We need a folding propeller blade for a spraying drone, for the rotors that turn anticlockwise seen from above. It pivots on a 12 mm steel bush 20 mm from the shaft, between 18 mm washers that leave it 9.3 mm of height; a wave spring under the lower one can yield 0.45 mm more. The hub's middle boss, 26 mm wide with 3 mm corners, has a flat face 11.3 mm inboard of the pivot; the blade must swing about 90 degrees each way and stop against it. Neighbouring rotors stand 635 mm apart, so the tip must stay within 300 mm of the shaft. Two blades lift 42 N in hover at about 4,000 rpm, and the rotor reaches 6,200 rpm. The blade works wet with spray. We use 1,800 a year of this hand.

At 1,800 a year a twisted blade repays a mould, and 30 percent glass-filled nylon gives it stiffness at low mass.

The pull at 6,200 rpm, an estimated 1,770 N, decides the root. The eye is a ring 22 mm across and the full 9.3 mm high round a 12.2 mm hole. Its net section of about 89 mm² sees 20 MPa on average; the peak at the hole is higher and needs a spin test. Behind the eye a flat 10.4 mm from the pivot takes the gate, so its stub stays clear of the boss. Square shoulders beside the eye meet the boss just past 90 degrees.

The tip runs at 285 mm, which leaves 65 mm to the next rotor. The chord is widest, 46 mm or 43 mm seen from above, at 90 mm radius. A pitch of 223 mm sets the blade at 22 degrees there and 7 at the tip. Thickness falls from 4.8 to 1.4 mm, and the edges are 0.8 mm thick so that they fill.

CAD program (CadQuery, mm):

```python
"""Left blade."""

import math
import cadquery as cq

PROP_R, PROP_PITCH = 285, 223
BLADE_X = 20
EYE_R = 11
EYE_STEP = 0.2
BLADE_T = 9.3
ROOT_T = 5
BLADE_ROOT_L = 14
GATE_X, GATE_DRAFT = -10.4, 1  # a flat behind the eye sinks the gate's vestige inside the rim, clear of the hub's boss
BLADE_HOLE = 12.2
BLADE_EDGE = 0.8  # the edges are blunt enough to fill in the mould
BLADE_ROWS = [(33, -10.5, 10.5, 4.8, 0, 0), (41, -12, 11.5, 4.8, 0.15, 0), (54, -18, 14.5, 4.8, 0.5, 0), (70, -23, 17, 4.5, 0.82, 0), (90, -25, 18, 4.2, 1, 0.5),
              (120, -24, 17.5, 3.8, 1, 1), (160, -21, 16, 3.2, 1, 1.5), (205, -17, 13, 2.7, 1, 2), (242, -14, 9.5, 2.2, 1, 2.5), (267, -11.5, 6, 1.8, 1, 3), (279, -10, 2.5, 1.6, 1, 3), (PROP_R, -8, -1.5, 1.4, 1, 3)]


def polar(r, angle, across=0):
    """The point r out along that angle, and across it to the left."""
    c, s = math.cos(math.radians(angle)), math.sin(math.radians(angle))
    return (r * c - across * s, r * s + across * c)


def blade_slope(radius, share):
    return share * PROP_PITCH / (2 * math.pi * radius)


def aerofoil(radius, trail, lead, thick, share, rise):
    """A section of the blade, cambered and fuller toward the leading edge."""
    points = []
    for angle in range(-90, 270, 15):
        c, s = polar(1, angle)
        y = (lead + trail) / 2 + (lead - trail) / 2 * c
        half = (thick - BLADE_EDGE) / 2 * s * (1 + 0.3 * share * c) + BLADE_EDGE / 2 * math.tanh(6 * s)
        points.append((y, rise + y * blade_slope(radius, share) + half + 0.03 * share * (lead - trail) * s * s))
    return cq.Workplane("YZ", origin=(radius - BLADE_X, 0, 0)).spline(points, periodic=True, makeWire=True).val()


def make_left_blade():
    """For a rotor that turns anticlockwise; its pivot is the origin."""
    root = (
        cq.Workplane("XY")
        .moveTo(0, -EYE_R)
        .lineTo(BLADE_ROOT_L, -EYE_R)
        .lineTo(BLADE_ROOT_L, EYE_R)
        .lineTo(0, EYE_R)
        .threePointArc((-EYE_R, 0), (0, -EYE_R))
        .close()
        .extrude(ROOT_T / 2, both=True, taper=1)
    )
    eye = cq.Workplane("XY").circle(EYE_R - EYE_STEP).extrude(BLADE_T / 2, both=True, taper=1)
    run, rise = polar(BLADE_T, 90 - GATE_DRAFT)
    gate = (
        cq.Workplane("XZ")
        .polyline([(GATE_X, 0), (GATE_X + run, rise), (-2 * EYE_R, rise), (-2 * EYE_R, -rise), (GATE_X + run, -rise)])
        .close()
        .extrude(EYE_R, both=True)
    )
    aerofoils = cq.Solid.makeLoft([aerofoil(*row) for row in BLADE_ROWS])
    hole = cq.Workplane("XY").cylinder(BLADE_T, BLADE_HOLE / 2)
    return root.union(eye).cut(gate).union(cq.Workplane(obj=aerofoils)).cut(hole)


result = make_left_blade()
```
